Three planet gears in each of a vehicle's two wheel drives turn on pins that stand out from a carrier on one side only. From the carrier's face: a thrust washer 1 mm thick, the planet, 20 mm wide, and a second washer follow one another and must be kept from sliding off. The planet's needle rollers run directly on the pin and need a 20 mm track. The carrier is 12.7 mm thick with a 16 mm hole, and a cover lies 1.5 mm behind it. On the free side a wall stands 32 mm away. At peak torque the planet pushes sideways with 2.6 kN, in oil. The need is 1,200 a year.

Because the needles have no inner ring, the pin is their track. It must be as hard as a bearing, so it is 16MnCr5, case-hardened to 60 HRC and ground to 20 mm.

A head 28 mm across and 3.7 mm thick keeps the washers on. Between head and carrier there are 22.6 mm for 22 mm of planet and washers, which leaves 0.6 mm to run freely. The head ends 6 mm before the wall.

The other end is 16.04 mm, a press fit 0.04 mm tight, and ends flush with the carrier's back. The step to 20 mm stops it at the right depth.

The planet's middle is 11.3 mm from the carrier. The pin is weakest up to 0.5 mm further in, where a groove leaves 15.64 mm: 2.6 kN × 11.8 mm = 31 Nm, or 82 MPa. Even four times that at the groove's corners, 330 MPa, is a load that the hardened pin bears. One free end is therefore enough, and a second carrier plate is saved. Turning comes first, grinding last. No grinding wheel can cut a sharp inner corner: under the head and at the step, the radius that it leaves would keep the washer off the head and the step off the carrier. Each of these corners therefore has a groove 0.5 mm wide and 0.2 mm deep in the ground diameter, turned before hardening, with radii of 0.1 mm at its floor. The one under the head lies within the washer's 1 mm, so the needles keep their whole track.

The part in build123d (millimetres):

```python
"""Planet pin, along z. The carrier's face lies at z = 209.3 and the free end points toward lower z; z = 0 is the vehicle's centre plane."""

import math
from build123d import *

CARRIER_Z = (209.3, 222)
# At each inner corner a groove, turned before hardening, gives the grinding wheel room
PLANET_PIN = [(0, 183), (14, 183), (14, 186.7), (9.8, 186.7, 0.1), (9.8, 187.2, 0.1), (10, 187.2), (10, CARRIER_Z[0]),
              (7.82, CARRIER_Z[0], 0.1), (7.82, CARRIER_Z[0] + 0.5, 0.1), (8.02, CARRIER_Z[0] + 0.5), (8.02, CARRIER_Z[1]), (0, CARRIER_Z[1])]


def outline(points):
    """A face through corners (x, y) or (x, y, radius)."""
    edges, runs = [], []
    for before, corner, after in zip(points[-1:] + points[:-1], points, points[1:] + points[:1]):
        p = Vector(*corner[:2])
        a, b = (Vector(*before[:2]) - p).normalized(), (Vector(*after[:2]) - p).normalized()
        radius, half = corner[2] if len(corner) > 2 else 0, math.acos(max(-1, min(1, a.dot(b)))) / 2
        reach = radius / math.tan(half)
        runs.append((p + a * reach, p + (a + b).normalized() * (radius / math.sin(half) - radius) if radius else None, p + b * reach))
    for (start, middle, end), following in zip(runs, runs[1:] + runs[:1]):
        edges += [Edge.make_three_point_arc(start, middle, end)] if middle is not None else []
        edges += [Edge.make_line(end, following[0])] if (following[0] - end).length > 1e-6 else []
    face = Face(Wire(edges))
    return face if face.normal_at().Z > 0 else -face


def broken(profile, size=0.5):
    """A turned profile (radius, z) with a lead-in chamfer on each outside corner."""
    points = []
    for a, p, b in zip(profile[-1:] + profile[:-1], profile, profile[1:] + profile[:1]):
        u, v = Vector(*a[:2]) - Vector(*p[:2]), Vector(*b[:2]) - Vector(*p[:2])
        if len(p) == 2 and p[0] > 0 and v.cross(u).Z > 0 and abs(u.dot(v)) < 1e-9 and min(u.length, v.length) > 2.2 * size:
            points += [(p[0] + w.X * size, p[1] + w.Y * size) for w in (u.normalized(), v.normalized())]
        else:
            points.append(p)
    return points


def turn_about_z(profile, mode=Mode.ADD):
    revolve(Plane.XZ * outline(profile), Axis.Z, mode=mode)


profile = PLANET_PIN

with BuildPart() as part:
    turn_about_z(broken(profile))

result = part.part
```
